Under each long side of a heavy wheeled stand there is an open gap between the front and rear castors, where a foot or a hose could get under the load; design a guard for it, 80 a year. The side beam's flat underside is 180 mm above the floor, and the castors' swivel axes are 1310 mm apart, 36 mm further in than the guard's middle plane; each wheel is 150 mm high and sweeps a circle of 122 mm radius about its axis. The guard must pass over anything 40 mm high, and stand a kick of 500 N at its lower edge.

A plain skirt under the beam is enough. I cut it by laser from 8 mm S235 and weld its top edge to the beam's underside.

It hangs down 130, so 50 stay free above the floor. The first castor sets where it may begin. Its wheel sweeps 122 from the axis, and the skirt's top edge starts at 130, above the wheel. From there the end slopes back by 45 towards the bottom, so the gap grows at the height where the wheel reaches furthest. The top edge is 1050 long and ends 130 short of the other castor's axis too, with the same slope. At the bottom that leaves 130 + 45 - 122 = 53 beyond each wheel's sweep. A top edge of 945 would be too short: it ends 235 short of the second axis, so 235 + 45 - 122 = 158 stay open beyond that wheel's sweep, and a foot fits in. The circles that the wheels sweep stay open at both ends.

A 500 N kick at the lower edge bends the plate with 500 x 130 = 65 N m. If only 300 of its length takes part, the stress is 65,000 x 6 / (300 x 8²) = 20 MPa. No rib or folded edge is needed.

The part in FreeCAD (millimetres):

```python
"""Stand apron. x runs along the beam, with the castors' axes at -675 and 635; y points up, from the beam's underside."""

import FreeCAD as App
import Part
from FreeCAD import Vector

APRON_T = 8

points = [(-545, 0), (-500, -130), (460, -130), (505, 0)]
outline = Part.makePolygon([Vector(x, y, 0) for x, y in points + points[:1]])
apron = Part.Face(outline).extrude(Vector(0, 0, APRON_T))

result = apron
Part.show(result)
```
